Along the far edge of a 6 m router bed, one member per machine (60 a year) carries two tables 140 mm above the bed's side tube and takes up to 2.2 kN from press rollers. Measured from the head end, the tables have M6 screw holes at 113 mm and 2,973 mm, each followed by five more at 440 mm pitch, and two cover plates have theirs at 2,535, 2,682, 5,395 and 5,890 mm, all 40 mm in from the outer face; at both ends it meets a cross member 80 mm wide and 140 mm high in a square corner. Four locating-pin brackets sit on the outer face, each with M6 screws 35 and 85 mm below the top at 258, 2,058, 3,118 and 4,918 mm, and 45 mm nearer the head two 6 mm air tubes in a 24 mm grommet pass through into the bed, 65 mm below the top.

The member must hold tables, plates and pins in line over 6 m, so one length of 80 x 140 x 6 mm hollow section in S235 does it. It is sawn, welded in, then drilled and tapped in a jig, and painted. Drilled before welding, the holes would shift by more than the 0.3 mm each way that the tables' 6.6 mm holes leave an M6 screw. The 140 mm side stands upright and sets the table height without packing.

Both ends are mitred at 45°, so the outer face is 6,000 mm long and the inner one 5,840 mm. The corner with the cross member closes both tubes against dust.

The 6 mm wall gives six turns of M6 thread, enough for the 16 screws in the top and the eight bracket screws, with no nuts inside a closed tube. The four 24 mm air holes go through both walls, so the tubes run straight into the bed.

CAD program (CadQuery, mm):

```python
"""Far deck tube. Origin in the middle of its length and section: the head end is at x = -3000, the outer face at y = 40, the top at z = 70."""

import cadquery as cq


def both(size, centre=0):
    return [centre - size, centre + size]


def row(count, pitch, centre=0):
    return [centre + (k - (count - 1) / 2) * pitch for k in range(count)]


BUSH_HOLE = 24
BED_L = 6000
BED_TOP = 700
BED_MID = BED_L / 2
DECK_TUBE = (80, 140, 6)
TABLE_L = 2440
TABLE_LIP, STATION_PITCH = 7, 2860  # the tables overhang the deck, up to the locating heads
STATION_X = [TABLE_L / 2 - TABLE_LIP + k * STATION_PITCH for k in range(2)]
DECK_Z = BED_TOP + DECK_TUBE[1] / 2
TABLE_SCREW_X = row(6, 440)
GAP_PLATE, TAIL_PLATE = (2435, 2782), (5295, 5990)  # from x, to x
DECK_PLATE_EDGE = 100
SIDE_PIN_X = both(900)
PIN_Z = 825
PIN_PLATE_SCREWS = [(-55, -20), (-55, -70)]
PIN_AIR_HOLE = (-100, -50)


def box_tube(section, length):
    """EN 10219 hollow section."""
    width, height, wall = section
    bore = cq.Workplane("XY").box(length, width - 2 * wall, height - 2 * wall).edges("|X").fillet(wall)
    return cq.Workplane("XY").box(length, width, height).edges("|X").fillet(2 * wall).cut(bore)


def pin_seats(pins):
    """Threads and an air hole in a deck tube for each locating pin."""
    face = cq.Workplane("XZ", origin=(0, DECK_TUBE[0] / 2, 0))
    screws = [(x + u, z + v) for x, z in pins for u, v in PIN_PLATE_SCREWS]
    air_holes = [(x + PIN_AIR_HOLE[0], z + PIN_AIR_HOLE[1]) for x, z in pins]
    threads = face.pushPoints(screws).circle(6 / 2).extrude(DECK_TUBE[2])
    return threads.union(face.pushPoints(air_holes).circle(BUSH_HOLE / 2).extrude(DECK_TUBE[0]))


def deck_plate_screws(plate):
    return [plate[0] + DECK_PLATE_EDGE, plate[1] - DECK_PLATE_EDGE]


def deck_side(side):
    width, height, wall = DECK_TUBE
    mitred = [(-BED_MID, side * width / 2), (width - BED_MID, -side * width / 2), (BED_MID - width, -side * width / 2), (BED_MID, side * width / 2)]
    screws = [(at + x - BED_MID, 0) for at in STATION_X for x in TABLE_SCREW_X]
    screws += [(x - BED_MID, 0) for plate in (GAP_PLATE, TAIL_PLATE) for x in deck_plate_screws(plate)]
    return (
        box_tube(DECK_TUBE, BED_L)
        .intersect(cq.Workplane("XY").polyline(mitred).close().extrude(height / 2, both=True))
        .cut(cq.Workplane("XY", origin=(0, 0, height / 2)).pushPoints(screws).circle(6 / 2).extrude(-wall))
    )


pins = [(at + x - BED_MID, PIN_Z - DECK_Z) for at in STATION_X for x in SIDE_PIN_X]
tube = deck_side(1).cut(pin_seats(pins))  # side pins

result = tube
```
